- The large gear in a mountainboard's closed wheel drive. It has no bearing of its own: a plate bolted to its outer end joins it to the wheel and centres it.
- Datum: axle centre, z outward.
- Pinion: 14 teeth, module 1.5, 20°, shift +0.4, at 63 mm centres; teeth from z = 12.7 to 26.5. Ratio 5:1.
- Inside it stands a fixed hub: 49 mm across up to z = 17, 35 mm up to z = 30.9. An 18 mm spacer follows.
- Lid: 54 mm inner radius, floor at z = 27, opening of 67 mm. Its face plate ends at z = 30.
- A V-ring for a 65 mm shaft sits from z = 30 to 37 and turns with the gear.
- The plate has a 65 mm pilot bore from z = 37 to 39 and five M4 bolts on a 50 mm circle, which reach back to z = 33.
- 15 N m, 1,680 rpm, shocks, grease. 400 a year.

The ratio gives 70 teeth, and a shift of −0.4 keeps the centres at 63 mm. The tips reach 53.4 mm, 0.6 mm inside the lid's wall. The face is 12 mm wide, from z = 14 to 26.

The fixed hub stands where a plain disc would be, so the gear is a dish. A 2 mm web at the outer side of the teeth leads to a collar with a 2 mm wall, which passes round the hub and out through the lid to z = 39. The collar's ground outside, 64.94 mm, does two jobs: the V-ring grips it, and the plate centres on it. Its end is 5 mm thick, to give the M4 bolts their thread. Each bolt carries 15 N m / 5 / 25 mm = 120 N.

Quenched and tempered 42CrMo4 keeps these thin walls strong. The blank is turned and drilled, then hobbed while held on its collar, so that teeth and collar run true. The teeth are hardened afterwards.

The part in build123d (millimetres):

```python
"""Wheel gear. Toothed rim, thin web, and a collar that reaches over the hub, seats the V-ring and pilots the wheel plate."""

from math import acos, cos, degrees, pi, radians, sin, tan
from build123d import *

MODULE = 1.5
WHEEL_TEETH = 70
PRESSURE_ANGLE = 20
SHIFT, BACKLASH = 0.4, 0.08  # plus on the pinion, minus on the wheel; backlash of each, which leaves the pair 0.22 of radial room
PILOT_PLAY = 0.06
GEAR_Z, GEAR_TOP, GEAR_RIM_R, GEAR_WEB, GEAR_FILLET = 14, 26, 46, 2, 1.2
COLLAR_D, COLLAR_WALL, COLLAR_TOP, COLLAR_END_T, COLLAR_BORE = 65, 2, 39, 5, 42
WEB_HOLE_D, WEB_HOLE_CIRCLE = 10, 78.5
WHEEL_BOLTS = 5
WHEEL_BOLT_CIRCLE = 50


def polar(r, angle, x=0):
    return (x + r * cos(radians(angle)), r * sin(radians(angle)))


def ring_of(circle, count, start=0, x=0):
    return [polar(circle / 2, start + k * 360 / count, x) for k in range(count)]


GEAR_BOLTS = ring_of(WHEEL_BOLT_CIRCLE, WHEEL_BOLTS)
LUG_ANGLE = 180 / WHEEL_BOLTS


def rounded(corners):
    """A polygon of (x, y, corner radius)."""
    with BuildSketch() as shape:
        Polygon(*[corner[:2] for corner in corners], align=None)
        for x, y, r in corners:
            if r:
                fillet(shape.vertices().sort_by_distance((x, y, 0))[0], r)
    return shape.sketch


def turned(profile):
    """A solid of revolution from (radius, z) corners; a third number rounds the corner."""
    with BuildPart() as body:
        with BuildSketch(Plane.XZ):
            add(rounded([(*corner, 0)[:3] for corner in profile]))
        revolve(axis=Axis.Z)
    return body.part


def tip_radius(teeth, shift):
    return MODULE * (teeth / 2 + 1 + shift)


def gear_outline(teeth, shift):
    """Involute teeth with round roots; one tooth points along x."""
    alpha, pitch = radians(PRESSURE_ANGLE), MODULE * teeth / 2
    base, tip, root = pitch * cos(alpha), tip_radius(teeth, shift), pitch - MODULE * (1.25 - shift)
    involute = lambda a: tan(a) - a
    half = (MODULE * (pi / 2 + 2 * shift * tan(alpha)) - BACKLASH) / (2 * pitch) + involute(alpha)
    start = max(base, root + 0.25 * MODULE)
    flank = [(r, degrees(half - involute(acos(min(base / r, 1))))) for r in (start + (tip - start) * k / 4 for k in range(5))]
    step = 360 / teeth
    with BuildLine() as tooth:
        for side in (-1, 1):
            Spline(*[polar(r, side * a) for r, a in flank])
        ThreePointArc(polar(tip, -flank[-1][1]), (tip, 0), polar(tip, flank[-1][1]))
        ThreePointArc(polar(start, flank[0][1]), polar(root, step / 2), polar(start, step - flank[0][1]))
    with BuildSketch() as outline:
        make_face([edge.rotate(Axis.Z, k * step) for k in range(teeth) for edge in tooth.edges()])
    return outline.sketch


collar, inside, end = (COLLAR_D - PILOT_PLAY) / 2, COLLAR_D / 2 - COLLAR_WALL, COLLAR_TOP - COLLAR_END_T
rim, web = GEAR_RIM_R + GEAR_WEB, GEAR_TOP - GEAR_WEB
with BuildPart() as gear:
    add(turned([(GEAR_RIM_R, GEAR_Z), (rim, GEAR_Z), (rim, GEAR_TOP), (collar, GEAR_TOP, GEAR_FILLET), (collar, COLLAR_TOP - 0.5), (collar - 0.5, COLLAR_TOP),
                (COLLAR_BORE / 2, COLLAR_TOP), (COLLAR_BORE / 2, end), (inside, end, GEAR_FILLET), (inside, web), (GEAR_RIM_R, web, GEAR_FILLET)]))
    with Locations(*GEAR_BOLTS):
        Hole(4 / 2, COLLAR_TOP)
    with PolarLocations(WEB_HOLE_CIRCLE / 2, WHEEL_BOLTS, LUG_ANGLE):
        Hole(WEB_HOLE_D / 2, COLLAR_TOP)
    with BuildSketch(Plane.XY.offset(GEAR_Z)):
        add(gear_outline(WHEEL_TEETH, -SHIFT))
        Circle(rim, mode=Mode.SUBTRACT)
    extrude(amount=GEAR_TOP - GEAR_Z)

result = gear.part
```
